- Holds a bonded rubber spring in the eye of an aluminium casting, under the rear of a car's drive train.
- Eye: 84.00 mm bore, 46 mm long. Datum is its front face; the sleeve enters from there.
- The rubber fills the sleeve from 3 to 43 mm behind the datum and needs at least 78 mm of clear bore.
- 500 N at rest across the axis, with road shocks in all directions. The sleeve must not creep out.
- -40 to 80 °C; road water and salt.
- Yearly number: 150,000.

What matters here is grip in a warm aluminium eye. Steel grows less than aluminium: from 20 to 80 °C the eye gains 84 × 0.000011 × 60 = 0.055 mm on it. A smooth sleeve of 84.08 mm would keep only 0.08 − 0.055 = 0.025 mm of press at 80 °C. The outside therefore has 19 rings behind the taper, 2 mm apart and 84.2 mm over their crests. These keep 0.2 − 0.055 = 0.145 mm of press in the hot eye, and they lie across the way in which the sleeve could creep out. The rings are turned together with the taper, because a knurling wheel could push so thin a wall out of round.

I use mild steel S235, cut and turned from tube, which rubber bonds to well. A bore of 80 mm leaves a wall of 1.8 mm under the grooves between the rings, which are 83.6 mm across. The length is 40 mm, the same as the rubber, so the bond is supported all along.

The end that enters first tapers to 83.2 mm over 1.5 mm, which centres the sleeve before the press begins. A black coating protects the steel.

CAD program (CadQuery, mm):

```python
"""Mount sleeve. Its axis is z, which points forward out of the eye; the eye's front face, the datum, lies at z = -14."""

import cadquery as cq

EYE_D = 84
BUSH_Y = 17
BUSH_L = 40
SLEEVE_T = 2
RINGS, RING_STEP, RING_D, GROOVE_D = 19, 2, EYE_D + 0.2, EYE_D - 0.4  # turned rings, to hold in the hot eye
RING_Z = 1.5 - BUSH_Y - BUSH_L  # the first crest, where the taper ends
CRESTS = [(d, RING_Z + RING_STEP * (k + part)) for k in range(RINGS) for d, part in ((RING_D, 0), (GROOVE_D, 0.5))]
SLEEVE = [(EYE_D - 0.8, -BUSH_Y - BUSH_L), *CRESTS, (GROOVE_D, -BUSH_Y)]
profile = [*SLEEVE, *[(EYE_D - 2 * SLEEVE_T, SLEEVE[k][1]) for k in (-1, 0)]]

result = (
    cq.Workplane("XZ")
    .polyline([(d / 2, h) for d, h in profile])
    .close()
    .revolve(360, (0, 0, 0), (0, 1, 0))
)
```
